- Job: the floor panel of a white bedroom cabinet, 500 mm wide and 560 deep. It ties the two sides together and passes the weight to four feet.
- Datum: x from the centre line, y back from the front edge.
- Sides: they stand on its upper face, flush with its ends, centred on x = ±242. Each brings two 8 x 30 dowels at y = 46 and 514, which enter this panel by 10 mm, and two connector bolts at y = 110 and 482, with 11 mm of 6.2 mm wood thread.
- Back panel: 3 mm thick, 481.5 wide, front face at y = 541. Its edge reaches 6.75 mm below the upper face.
- Feet: M6, in barbed inserts for 10 mm holes, shank 11 mm, flange 16 mm on the underside, at x = ±220, y = 30 and 520. A key turns them from above.
- Load: up to 800 N on one front foot.
- 1,500 a year, for dry rooms.

All the neighbours except the feet meet the upper face, so I put every blind feature there and rout, drill and groove the panel in one set-up. It is 16 mm MDF, painted white. The bolt threads need 5 mm pilots 12 mm deep, which would go right through a 12 mm board; here 4 mm is left.

The dowel holes are 7.9 mm, a light press fit, and 11 mm deep, so the dowel never bottoms. The back's groove is 3.5 mm wide and 7 deep. I stop it 5.75 mm short of each end so that it doesn't show from the side. It is 488.5 mm long, which leaves the cutter's round ends clear of the back's square corners.

The four 10 mm insert holes go right through, and that opens the way for the key. Under the worst foot load the insert's flange presses on about 122 mm² of board, or 6.5 MPa.

CAD program (FreeCAD, mm):

```python
"""Bottom."""

import FreeCAD as App
import Part
from FreeCAD import Vector

WIDTH, DEPTH = 500, 560
BOARD = 16
INNER_W = WIDTH - 2 * BOARD
BACK_T, BACK_INSET = 3, 19  # back panel, and its inner face from the rear edge
BACK_Y = DEPTH - BACK_INSET + BACK_T / 2
BACK_GROOVE_W, BACK_GROOVE_DEEP = 3.5, 7
BACK_PLAY = 0.5  # between the grooves' floors: the close fit holds the carcass square
BACK_W = INNER_W + 2 * BACK_GROOVE_DEEP - BACK_PLAY
DECK_GROOVE_L = BACK_W + 2 * BACK_GROOVE_W
CAM_Y = (110, DEPTH - 78)
BOLT_THREAD_L = 11
BOLT_PILOT = 5
DOWEL_Y = (46, DEPTH - 46)
DOWEL_D = 8
DOWEL_IN_FACE = 10
GRIP = 0.1  # dowels and inserts are this much larger than their holes
FOOT_AT = [(x, y) for x in (-220, 220) for y in (30, DEPTH - 40)]  # the front pair as far forward as stays out of sight
INSERT_D = 10
BOLT_AT, DOWEL_AT = ([(way * (WIDTH - BOARD) / 2, y) for way in (-1, 1) for y in ys] for ys in (CAM_Y, DOWEL_Y))
DECK_HOLES = [("bolt pilots", BOLT_PILOT, BOLT_THREAD_L + 1, BOLT_AT), ("dowel holes", DOWEL_D - GRIP, DOWEL_IN_FACE + 1, DOWEL_AT)]
BOTTOM_HOLES = [*DECK_HOLES, ("insert holes", INSERT_D, BOARD, FOOT_AT)]


def slot(length, width, y, deep):
    """A round-ended slot along x, centred on x = 0, from z = 0 down."""
    r = width / 2
    x = length / 2 - r
    a, b = Vector(-x, y - r, 0), Vector(x, y - r, 0)
    c, d = Vector(x, y + r, 0), Vector(-x, y + r, 0)
    outline = Part.Wire([
        Part.LineSegment(a, b).toShape(),
        Part.Arc(b, Vector(x + r, y, 0), c).toShape(),
        Part.LineSegment(c, d).toShape(),
        Part.Arc(d, Vector(-x - r, y, 0), a).toShape(),
    ])
    return Part.Face(outline).extrude(Vector(0, 0, -deep))


deck = Part.makeBox(WIDTH, DEPTH, BOARD, Vector(-WIDTH / 2, 0, -BOARD))
deck = deck.cut(slot(DECK_GROOVE_L, BACK_GROOVE_W, BACK_Y, BACK_GROOVE_DEEP))
for _, d, deep, places in BOTTOM_HOLES:
    for x, y in places:
        deck = deck.cut(Part.makeCylinder(d / 2, deep, Vector(x, y, 0), Vector(0, 0, -1)))

result = deck
Part.show(result)
```
